- Keeps dirt in a pool robot's tray when its pump stops; suction lifts it when the pump runs.
- Datum: centre of the suction slot, with x along the slot.
- The slot is 88 x 20 mm with 6 mm corners. Its upright wall ends in a flat rim, 2.6 mm wide, on which the flap must lie.
- On one long side, at y = 20, a clamping strip 56 x 8 mm holds it down. The strip's two spigots, 5.4 mm across and 1.2 mm long, stand at x = ±20.
- The flap has to swing up by about 60° with a flow of some 40 L/min, and fall back by itself.
- Leaves, sand and 6 mm grit pass under it.
- Chlorinated water, 10 to 35 °C.
- 600,000 needed each year, at very low cost.

A flat leaf that bends needs no hinge pin for sand to jam. Silicone stays supple in chlorinated water, and 1.5 mm sheet bends easily yet lies flat. Since nothing on it stands out of the plane, it is cut on a steel-rule die, with no mould to pay for.

The leaf measures 93.2 x 25.2 mm, so it overlaps the slot by 2.6 mm all round and covers the rim exactly. A tongue 56 mm wide runs from one long side to y = 26.2, under the whole clamping strip. The leaf is wider than the tongue, so only the short stretch between rim and strip has to bend.

Two 5.6 mm holes at x = ±20 pass the spigots with 0.1 mm all round. The spigots are 0.3 mm shorter than the sheet is thick, so the strip pinches it by a fifth. Corners are rounded by 8 mm at the leaf, and by 2 mm where the tongue starts, against tearing.

CAD program (OpenSCAD, mm):

```openscad
// Inlet flap.

$fn = 96;

INLET_Y = 86;
INLET = [88, 20, 6];
STRIP_Y = 106;
STRIP_PITCH = 40;
INLET_FLAP_T = 1.5;
SPIGOT_D = 5.4;

long = INLET[0] / 2 + 2.6;
wide = INLET[1] / 2 + 2.6;
root = STRIP_PITCH / 2 + 8;
tail = STRIP_Y - INLET_Y + 6.2;

module inlet_flap_outline() {
    // Round the two inner corners where the tail meets the flap
    offset(r = -2) offset(delta = 2) {
        offset(r = 8) offset(delta = -8)
            square([2 * long, 2 * wide], center = true);
        offset(r = 4) offset(delta = -4)
            translate([-root, 0]) square([2 * root, tail]);
    }
}

linear_extrude(height = INLET_FLAP_T)
    difference() {
        inlet_flap_outline();
        for (x = [-STRIP_PITCH / 2, STRIP_PITCH / 2])
            translate([x, STRIP_Y - INLET_Y])
                circle(r = SPIGOT_D / 2 + 0.1);
    }
```
